The shaft carries one propeller of a small quadcopter and turns it through a gear wheel, at up to 5,000 rpm and 0.05 N m. Heights count from the underside of the lower of two ball bearings, each 4 × 9 × 4 mm. The upper bearing's top is at 22.5. The wheel's hub rests on that bearing and takes its drive between 24.6 and 27.5. The propeller's hub reaches down to 39; its web lies at 49.5 and is clamped from above by an M2 screw that enters 3 mm.
The propeller pulls upward with 2.9 N, which must pass into the lower bearing with less than 0.7 mm of play. If the craft tips over, 7.4 N may push sideways at height 50. There are 8 mm of free room under the lower bearing. It works outdoors in damp grass; make 200,000 a year.

Damp grass and bearing seats lead me to stainless steel 303, which also cuts freely. The shaft is 4 mm thick and 52 mm long, turned at both ends and ground while it is still round. The flat is milled last, since grinding a flatted bar wouldn't give round seats.

One flat, 1.6 mm from the axis, runs from height 24.6 to the top and drives both wheel and propeller. Its lower end is a shoulder that sets the wheel's height. The top end has an M2 thread 4.5 mm deep, so the screw clamps the web before it reaches the bottom.

For the lift, a groove 3.2 mm in diameter under the lower bearing takes a DIN 6799 clip, with 0.3 mm of play and 1.6 mm of steel below it.

Tipping gives 7.4 × 29.5 = 218 N mm at the upper bearing. Over a section modulus of 6.3 mm³ that is 35 MPa, and the flatted part sees about the same. The steel bears that easily.

The part in CadQuery (millimetres):

```python
"""Rotor shaft. Here z = 0 lies 9 mm above the underside of the lower bearing, so the brief's heights are z + 9."""

import cadquery as cq

HOLDER_BOTTOM = -9
SHAFT_D, SHAFT_FLAT, SHAFT_BOTTOM, SHAFT_TOP = 4, 1.6, -11.5, 40.5
CLIP_GROOVE, CLIP_THICK, END_PLAY, TAP_DEEP = 3.2, 0.6, 0.3, 4.5  # DIN 6799
CLIP_Z = HOLDER_BOTTOM - END_PLAY - CLIP_THICK
GEAR_Z = 15.6
FLAT_FROM = GEAR_Z  # the gear is pressed home on the shoulder of the flat


def turned(corners):
    """A body of revolution about z through (radius, height) corners."""
    return cq.Workplane("XZ").polyline(corners).close().revolve(360, (0, 0), (0, 1))


r, groove = SHAFT_D / 2, CLIP_GROOVE / 2
shaft = turned([(0, SHAFT_BOTTOM), (r - 0.3, SHAFT_BOTTOM), (r, SHAFT_BOTTOM + 0.3), (r, CLIP_Z), (groove, CLIP_Z), (groove, CLIP_Z + CLIP_THICK + 0.1),
                (r, CLIP_Z + CLIP_THICK + 0.1), (r, SHAFT_TOP - 0.3), (r - 0.3, SHAFT_TOP), (0, SHAFT_TOP)])
flat = cq.Workplane("XY", origin=(SHAFT_FLAT, 0, FLAT_FROM)).box(
    SHAFT_D - SHAFT_FLAT, 2 * SHAFT_D, SHAFT_TOP + 1 - FLAT_FROM, centered=(False, True, False))
tap = turned([(0, SHAFT_TOP), (1, SHAFT_TOP), (1, SHAFT_TOP - TAP_DEEP), (0.8, SHAFT_TOP - TAP_DEEP),
              (0.8, SHAFT_TOP - TAP_DEEP - 1.5), (0, SHAFT_TOP - TAP_DEEP - 2)])

result = shaft.cut(flat).cut(tap)
```
